Inside each track of a 165 kg mower, this part carries the drive's reducer and the inboard ends of the wheel axles, 600 a year, in mud and wet grass. From the sprocket's axis, forward and up, the neighbours are: the reducer, with a 55 mm spigot and M8 screws at ±48, ±28; an M10 axle at 50, −98; M12 axles at 220, 445 and 670, all at −82; an M12 idler axle at 797, 2 that slides 35 back and 12 forward; the idler's tension lug, 8 mm thick and 36 mm high, welded to the inboard face at 741, 2; a 30 mm cross tube at 119, 37; a 30 mm outrigger at 626, −9; a floor sheet whose top is at 52, from −38 to 104; and an outer beam whose top is at 35. The reducer reacts up to 140 N·m; the track, which wraps round the sprocket's axis at a radius of 87.5 mm, pulls with 1,470 N, 35 mm outboard of this part.

One flat plate can hold every axle and the drive in true relation, so I laser-cut it in a single pass from 6 mm S235, which also welds to the tubes and the floor.

The track's pull bends the plate sideways with 1,470 × 0.038 = 56 N·m. Just ahead of the reducer the plate is at least 170 mm high, so the stress is 56,000 / 1,020 = 55 MPa, of 235.

The top edge runs level with the beam and steps up at the rear to 57 mm, 5 above the floor sheet, for its weld. The upper rear corner would reach 90 mm from the sprocket's axis and foul the track; a 22 mm radius brings it in to 81.

The idler's slot has 47 mm between its end centres, for the whole travel. Two windows of 130 × 56 mm between the road wheels let grass fall out.

CAD program (CadQuery, mm):

```python
"""Inner plate. y is forward and z up from the ground; the sprocket's axis is at y = -20, z = 170."""

import cadquery as cq

CLEAR = {3: 3.4, 4: 4.5, 5: 5.5, 6: 6.6, 8: 9, 10: 11, 12: 13}  # clearance holes
BELT_T = 20
TREAD_H = 13
SPROCKET_Y = -20
SPROCKET_Z = 170
ROAD_R, ROAD_Y = 55, (200, 425, 650)
ROAD_Z = ROAD_R + BELT_T + TREAD_H
IDLER_Y = 777
IDLER_Z = 172
IDLER_BACK, IDLER_FORWARD = 35, 12  # slid back, it leaves 64 of slack to lift the track's horns over it
REAR_WHEEL_R = 39
REAR_WHEEL_Y = 30
REAR_WHEEL_Z = REAR_WHEEL_R + BELT_T + TREAD_H
PLATE_T = 6
BEAM_TOP = 205
BEAM_LOW = 64
BEAM_TAIL_LOW = 52
BEAM_WEB, NOSE_R, WINDOW_PITCH = (134, 640), 22, 180
TENSION_Y = IDLER_Y - 56
REDUCER_SPIGOT = 55
REDUCER_HOLES = [(y, z) for y in (-48, 48) for z in (-28, 28)]
FLOOR_Z = 222

rear, top = SPROCKET_Y - 70, FLOOR_Z + 5
nose = IDLER_Y + IDLER_FORWARD + NOSE_R

# corners (y, z, radius)
corners = [
    (BEAM_WEB[0] + 8, BEAM_TOP, 10),
    (BEAM_WEB[0] - 14, top, 10),
    (rear, top, 22),
    (rear, SPROCKET_Z - 45, 18),
    (REAR_WHEEL_Y - 17, BEAM_TAIL_LOW, 14),
    (ROAD_Y[0], BEAM_LOW, 0),
    (ROAD_Y[-1] + 22, BEAM_LOW, 20),
    (TENSION_Y + 8, IDLER_Z - NOSE_R, 30),
    (nose, IDLER_Z - NOSE_R, NOSE_R - 2),
    (nose, IDLER_Z + NOSE_R, NOSE_R - 2),
    (BEAM_WEB[1], IDLER_Z + NOSE_R, 0),
    (BEAM_WEB[1], BEAM_TOP, 0),
]

plate = cq.Workplane("YZ").polyline([(y, z) for y, z, _ in corners]).close().extrude(PLATE_T)
for y, z, radius in corners:
    if radius:
        corner = cq.selectors.NearestToPointSelector((PLATE_T / 2, y, z))
        plate = plate.edges("|X").edges(corner).fillet(radius)

# axle holes, tension slot and windows
plate = (
    plate.faces(">X").workplane(origin=(0, 0, 0))
    .pushPoints([(y, ROAD_Z) for y in ROAD_Y])
    .hole(CLEAR[12])
    .pushPoints([(REAR_WHEEL_Y, REAR_WHEEL_Z)])
    .hole(CLEAR[10])
    .pushPoints([(IDLER_Y + (IDLER_FORWARD - IDLER_BACK) / 2, IDLER_Z)])
    .slot2D(IDLER_FORWARD + IDLER_BACK + CLEAR[12], CLEAR[12])
    .cutBlind(-PLATE_T)
    .pushPoints([(ROAD_Y[1] + s * WINDOW_PITCH / 2, ROAD_Z + 42) for s in (-1, 1)])
    .slot2D(130, 56)  # grass falls out through these
    .cutBlind(-PLATE_T)
)

# reducer's spigot and screws
plate = (
    plate.faces(">X").workplane(origin=(0, SPROCKET_Y, SPROCKET_Z))
    .hole(REDUCER_SPIGOT + 0.3)
    .pushPoints(REDUCER_HOLES)
    .hole(CLEAR[8])
)

result = plate
```
